Behind the gas cylinder in our cart there is room for a small shelf, for 50 N of odds and ends. It hangs between two upright sheet walls whose facing sides are 381.8 mm apart.

Take the rear as datum. The right wall has a flange there, 10 mm wide, facing forward. The cylinder's back is 94 mm in front of it, and its top is 22 mm below the level we want for the shelf. The space over the cylinder and its valve has to stay open, so the shelf may not reach over it.

The cylinder bay is too cramped for a screwdriver, but both walls can be reached from their far sides. Things shouldn't roll off into the corners, and hands will touch the front edge. It is used outdoors, 10,000 a year.

Fifty newtons over 380 mm is a light load: 50 x 380 / 8 = 2,375 N·mm. A 20 mm upstand of 0.6 mm sheet, taking it all alone, sees 59 MPa. So I use DC01, 0.6 mm, blanked, folded and powder coated.

Sides and back turn up 20 mm, which keeps things on the shelf and gives the side walls something to hold. The front turns down 13 mm and ends in a hem, so no raw edge meets a hand there. The tops of the upstands and the front ends of the two side ones stay cut edges within reach, so the blank must be deburred on both faces before it is folded. The shelf is 93.2 mm deep and stops 1 mm behind the cylinder.

Because the screws must come from the far sides of the walls, the threads are on the shelf: rivet nuts in 6 mm holes, two at the left and one at the right. The back edge bears on the right wall's flange, which keeps that end from turning about its single screw.

CAD program (CadQuery, mm):

```python
"""Right shelf. x = 0 is the middle of its width, z = 0 the upper face of its floor.
+y points to the rear; the front face of the right wall's flange is at y = 189.4."""

import cadquery as cq

PANEL_T = 0.6
FLANGE = 20
HEM = 6
PAINT = 0.2  # room for the powder on two faces
NUT_HEAD = 0.5 + PAINT  # what is screwed to a rivet nut lies on its head
WIDTH = 740
DEPTH = 480
LEG = 50
END = WIDTH / 2
BACK = DEPTH / 2
BAY_X, BAY_Y = END - LEG, BACK - LEG  # inner faces of the legs
SIDE_FLANGE = 10
POST_X = -53
SHELF_EDGE = 13
SHELF_SCREW_Z = 11
SCREW_INSET = 12
CYLINDER_Y = -60
CYLINDER_D = 310
RIGHT_SHELF_SCREW_Y = 162
RIGHT_SHELF_FRONT = CYLINDER_Y + CYLINDER_D / 2 + 1  # the bay stays open over the cylinder and its valve
RIVET_NUT = {4: (6, 7), 6: (9, 11)}  # body diameter and length as set

RIGHT_SHELF_W = BAY_X + SIDE_FLANGE - POST_X - 2 * (PANEL_T + NUT_HEAD)


def shelf_pan(width, front, back):
    """Sides and back turned up, the front turned down and hemmed."""
    t, half = PANEL_T, width / 2
    back_and_front = (
        cq.Workplane("YZ", origin=(2 * t - half, 0, 0))
        .moveTo(back - t, FLANGE)
        .lineTo(back - t, t)
        .tangentArcPoint((-t, -t))
        .lineTo(front + 2 * t, 0)
        .tangentArcPoint((-2 * t, -2 * t))
        .lineTo(front, 2 * t - SHELF_EDGE)
        .tangentArcPoint((4 * t, 0))  # hem
        .lineTo(front + 4 * t, HEM - SHELF_EDGE)
        .lineTo(front + 3 * t, HEM - SHELF_EDGE)
        .lineTo(front + 3 * t, 2 * t - SHELF_EDGE)
        .tangentArcPoint((-2 * t, 0))
        .lineTo(front + t, -2 * t)
        .tangentArcPoint((t, t))
        .lineTo(back - 2 * t, -t)
        .tangentArcPoint((2 * t, 2 * t))
        .lineTo(back, FLANGE)
        .close()
        .extrude(width - 4 * t)
    )
    sides = (
        cq.Workplane("XZ", origin=(0, back - 2 * t, 0))
        .moveTo(-half, FLANGE)
        .lineTo(-half, t)
        .tangentArcPoint((2 * t, -2 * t))
        .lineTo(half - 2 * t, -t)
        .tangentArcPoint((2 * t, 2 * t))
        .lineTo(half, FLANGE)
        .lineTo(half - t, FLANGE)
        .lineTo(half - t, t)
        .tangentArcPoint((-t, -t))
        .lineTo(2 * t - half, 0)
        .tangentArcPoint((-t, t))
        .lineTo(t - half, FLANGE)
        .close()
        .extrude(back - front - 4 * t)
    )
    return back_and_front.union(sides)


# one screw through each side at the back, one more through the left side at the front
back_holes = (
    cq.Workplane("YZ")
    .center(RIGHT_SHELF_SCREW_Y, SHELF_SCREW_Z)
    .circle(RIVET_NUT[4][0] / 2)
    .extrude(RIGHT_SHELF_W, both=True)
)
front_hole = (
    cq.Workplane("YZ")
    .center(RIGHT_SHELF_FRONT + SCREW_INSET, SHELF_SCREW_Z)
    .circle(RIVET_NUT[4][0] / 2)
    .extrude(-RIGHT_SHELF_W)
)

shelf = (
    shelf_pan(RIGHT_SHELF_W, RIGHT_SHELF_FRONT, BAY_Y - PANEL_T - PAINT)
    .cut(back_holes)
    .cut(front_hole)
)

result = shelf
```
